In this servo one wheel must turn round a fixed post, because the motor's pinion occupies the space inside the post. Heights are from the deck.

The post is 6.2 mm across and 5.5 high. The wheel's spindle runs in its top, and offers a toothed seat from 5.7 to 7.65: ten teeth, module 0.4, 20°, shift +0.4, ground to 4.3 mm over the tips.

A second axis lies 8.7 mm away. On it are, from the bottom, a wheel of 15.3 mm up to 1.4; the pinion that drives ours, up to 3.2, with 12 teeth, module 0.3, 20°, shift +0.35; a 6.25 mm pinion from 3.25; and a 13.9 mm wheel from 7.9.

The ratio is 46:12. Stall torque is 0.30 N·m.

The teeth have to be low and the spindle's seat is high, with a post between. So the wheel is a bell: a toothed rim at the foot, a tube round the post and a closed top that grips the spindle.

The rim has 46 teeth, shifted by -0.35 to suit the pinion. It is 1.35 mm wide, which keeps 0.25 mm from the wheel below and from the larger pinion above. Stall puts 0.30 / 0.0069 = 43 N on it.

The tube's bore is 6.6 mm, 0.2 clear of the post all round, and its wall is 1 mm. The whole bell is 6 mm high and ends 0.25 under the upper wheel.

The top has a bore broached to the spindle's tooth form, tight by 0.01 mm on the tips only, with a countersink. Its corners have a radius of only 0.02 mm, because the spindle's ground tips have sharp edges: into corners of 0.12 mm each edge would bite about 0.02 mm, where the tips bite 0.005. At 0.02 mm the edges bite hardly deeper than the tips. The material is 16MnCr5: turned, broached, hobbed and hardened.

The part in CadQuery (millimetres):

```python
"""Second wheel. Its z = 0 is the rim's underside, 1.65 above the deck; names ending in _Z count from a seam 0.4 above the deck."""

import math
import cadquery as cq

LEAD_IN = 0.2
PRESSURE_ANGLE, BACKLASH = 20, 0.015  # each tooth is thinned by this


class Teeth:
    def __init__(self, module, count, shift, topped=0, thinned=BACKLASH):
        self.module, self.count, self.shift = module, count, shift
        self.topped = topped  # turned off the tips, in modules, so that they keep a land
        self.thinned = thinned


WHEEL_2 = Teeth(0.3, 46, -0.35)
PINION_2 = Teeth(0.4, 10, 0.4, 0.15)
ROOT_ROUND = 0.3  # height of the rounded root, in modules
WHEEL_1_W = 1.2
OUTPUT_W = 4.2
STUB_2 = 4.3
STUB_PLAY, STUB_MOUTH, MOUTH_ANGLE = 0.01, 0.1, 120  # a stub is tight on its ground tips only, and enters by a countersink
BORE_ROUND = 0.02  # corners of the toothed bore; the sharp edges of the stub's tips would bite into rounder ones
LIGHT_PRESS = 0.01
PLAY = 0.03
END_PLAY = 0.05
WHEEL_GAP = 0.25
BUSH_PROUD = 0.15
BELL_D, BELL_BORE = 8.6, 6.6  # hollow hub of the second wheel
SEAM_GAP = 0.4
DECK_Z = -SEAM_GAP
POST_Z = 5.1
GEAR_1_Z = DECK_Z + BUSH_PROUD + END_PLAY
WHEEL_2_Z = GEAR_1_Z + WHEEL_1_W + WHEEL_GAP
PINION_1_L = 3
GEAR_3_Z = GEAR_1_Z + PINION_1_L + END_PLAY
WHEEL_2_W = GEAR_3_Z - WHEEL_GAP - WHEEL_2_Z  # its rim passes under the larger pinion of the second axis
OUTPUT_Z = GEAR_1_Z + PINION_1_L + WHEEL_GAP
BELL_Z = OUTPUT_Z + OUTPUT_W
PINION_2_Z = POST_Z + BUSH_PROUD + END_PLAY


def polar(r, degrees):
    return r * math.cos(math.radians(degrees)), r * math.sin(math.radians(degrees))


def tip_d(teeth):
    return teeth.module * (teeth.count + 2 + 2 * teeth.shift - 2 * teeth.topped)


def root_d(teeth):
    return teeth.module * (teeth.count - 2.5 + 2 * teeth.shift)


def gear_outline(teeth, tip=None, root=None, thicker=0, corner=0):
    """Involute spur teeth, the first on +X. The corners of their tips are rounded to the radius corner."""
    alpha = math.radians(PRESSURE_ANGLE)
    base = teeth.module * teeth.count / 2 * math.cos(alpha)
    top, foot, pitch = (tip or tip_d(teeth)) / 2, (root or root_d(teeth)) / 2, 360 / teeth.count
    thick = (math.pi / 2 + 2 * teeth.shift * math.tan(alpha) + (thicker - teeth.thinned) / teeth.module) / teeth.count

    def half(r):
        roll = math.acos(min(1, base / r))
        return math.degrees(thick + math.tan(alpha) - alpha - math.tan(roll) + roll)

    low = foot + ROOT_ROUND * teeth.module
    flank = [low + (top - low) * k / 5 for k in range(6)]
    land = half(top)
    if corner:
        # the corner's centre lies on an involute parallel to the flank
        centre = top - corner
        land = half(centre) - math.degrees(corner / base)
        flank[-1] = math.hypot(base, math.sqrt(centre**2 - base**2) + corner)
        x, y = polar(centre, land)
        dx, dy = polar(corner, land + (90 - math.degrees(math.acos(base / centre))) / 2)
        mid_r, mid_a = math.hypot(x + dx, y + dy), math.degrees(math.atan2(y + dy, x + dx))

    end = flank[-1]
    outline = cq.Workplane("XY").moveTo(*polar(low, -half(low)))
    for a in (k * pitch for k in range(teeth.count)):
        outline = outline.spline([polar(r, a - half(r)) for r in flank[1:]], includeCurrent=True)
        if corner:
            outline = outline.threePointArc(polar(mid_r, a - mid_a), polar(top, a - land))
        outline = outline.threePointArc(polar(top, a), polar(top, a + land))
        if corner:
            outline = outline.threePointArc(polar(mid_r, a + mid_a), polar(end, a + half(end)))
        outline = outline.spline(
            [polar(r, a + half(r)) for r in reversed(flank[:-1])], includeCurrent=True
        ).threePointArc(polar(foot, a + pitch / 2), polar(low, a + pitch - half(low)))
    return outline.close()


def toothed_bore(pinion, stub):
    """The hole of a wheel, with nearly sharp corners: lightly tight on the tips of its pinion's stub, clear of flanks and roots."""
    return gear_outline(pinion, stub - LIGHT_PRESS, root_d(pinion) + 2 * PLAY, STUB_PLAY, BORE_ROUND)


def mouth_depth(d, angle=MOUTH_ANGLE):
    """From a face to the point of a countersink that is d across."""
    return d / 2 / math.tan(math.radians(angle / 2))


height = BELL_Z - WHEEL_2_Z
mouth_d = STUB_2 + STUB_MOUTH
depth = mouth_depth(mouth_d)

bell = cq.Workplane("XY").circle(BELL_D / 2).extrude(height).edges(">Z").chamfer(LEAD_IN)
mouth = cq.Solid.makeCone(0, mouth_d / 2, depth, pnt=cq.Vector(0, 0, height - depth))

result = (
    gear_outline(WHEEL_2)
    .extrude(WHEEL_2_W)
    .union(bell)
    .cut(cq.Workplane("XY").circle(BELL_BORE / 2).extrude(PINION_2_Z - WHEEL_2_Z))
    .cut(toothed_bore(PINION_2, STUB_2).extrude(height))
    .cut(cq.Workplane(obj=mouth))
)
```
